The front of a robot pedestal is a steel deck with beams on it. This piece closes the top, so that the frame resists twisting when the arm leans sideways.

Datum: centre of the frame, y toward the column.
- Two beams, 50 mm wide, centred on x = ±195, from y = −207.5 to 207.5.
- Two cross members, 50 mm wide and 320 mm long, centred on y = ±242.5.
- Posts 70 mm square stand in the four corners, at (±195, ±242.5), and rise past this level.
- M8 threads at x = ±195, y = 100, 5, −90 and −185, and at y = ±242.5, x = −50, 0 and 50.
- All tops are level, 100 mm above the 15 mm deck.
- Twisting moment up to 1.1 kN m about y.
- People step on it; it gets washed. 1,000 a year.

An open tray of deck and beams twists easily; closed on top it becomes a box. The shear in its walls is 1,100 N m / (2 × 0.39 × 0.109 m²) = 13 N/mm, which is about 4 MPa in 3 mm sheet. The thickness is there for feet rather than for stress.

The sheet must reach all four members to close the box, so it is a cross: 440 × 411 mm over the side beams and 316 × 531 mm between the posts. The notched corners clear the posts by 2 mm.

Fourteen 9 mm holes take the M8 screws. The four along one beam share 13 N/mm × 411 mm = 5.3 kN, or 1.3 kN each, which is why the edge needs a row of them. Stainless 304 is laser cut and left bare, since shoes would soon wear through paint. The edges are broken on a brush deburring machine.

Bare sheet is slippery when wet and wouldn't grip a shoe, so it carries five wash-proof, self-adhesive grit strips, 50 mm wide, laid along x at y = 0, ±100 and ±200: the outer two 300 mm long, the others 360 mm, which keeps them clear of the screw heads and the notches. The 50 mm gaps between them are narrower than a shoe. The sheet is degreased before they go on, and their corners are rounded so that washing doesn't lift them. They wear, and are replaced when they are smooth.

The part in build123d (millimetres):

```python
"""Deck cover. Lies on the two side beams, and reaches between the posts onto the two cross members.

The origin is on the column's axis, so the frame's centre lies at y = -377.5; z = 0 is the sheet's underside.
The five grit strips stuck on its top are left out."""

from types import SimpleNamespace as Sizes
from build123d import *

CLEAR = {3: 3.4, 4: 4.5, 5: 5.5, 6: 6.6, 8: 9, 10: 11, 12: 13.5, 16: 17.5}
STAND = Sizes(w=460, d=340, top_t=20, m=12, thread=26)
POST = Sizes(w=70, wall=5, rib=3, boss=24, corner=4, m=8, low_screw=165)
BEAM = Sizes(w=50, h=100, wall=5, corner=2, access=18, groove=(4, 1.5), groove_z=38)
FRONT_POST = Sizes(y=-620, h=195, sensor_holes=(150, 172), foot_y=-16, foot_room=45, screws=[(-19, 20), (19, 20)], m=10, thread=18)
DECK_COVER = Sizes(t=3, screws=(-100, -5, 90, 185), end_screws=(-50, 0, 50))  # closes deck and beams to a box, which resists twisting
RIVET_NUT = Sizes(m=8, d=11, l=15)  # in the profiles' thin walls
POST_X = (STAND.w - POST.w) / 2
RAIL_L = {"Front": STAND.w - 2 * POST.w, "Side": STAND.d - 2 * POST.w}
SIDE_BEAM_L = -STAND.d / 2 - FRONT_POST.y - POST.w / 2
SIDE_BEAM_Y = -STAND.d / 2 - SIDE_BEAM_L / 2
POST_SPOTS = [(i * POST_X, j * (STAND.d - POST.w) / 2) for i in (-1, 1) for j in (-1, 1)]
COVER_SCREW_SPOTS = [(i * POST_X, SIDE_BEAM_Y - y) for i in (-1, 1) for y in DECK_COVER.screws]
COVER_SCREW_SPOTS += [(x, y) for x in DECK_COVER.end_screws for y in (FRONT_POST.y, POST_SPOTS[0][1])]

with BuildPart() as cover:
    with BuildSketch() as outline:
        with Locations((0, SIDE_BEAM_Y)):
            Rectangle(2 * POST_X + BEAM.w, SIDE_BEAM_L - 4)
            Rectangle(RAIL_L["Front"] - 4, SIDE_BEAM_L + POST.w + BEAM.w - 4)
        fillet(outline.vertices(), 2)
    extrude(amount=DECK_COVER.t)
    with Locations(*COVER_SCREW_SPOTS):
        Hole(CLEAR[RIVET_NUT.m] / 2)

result = cover.part
```
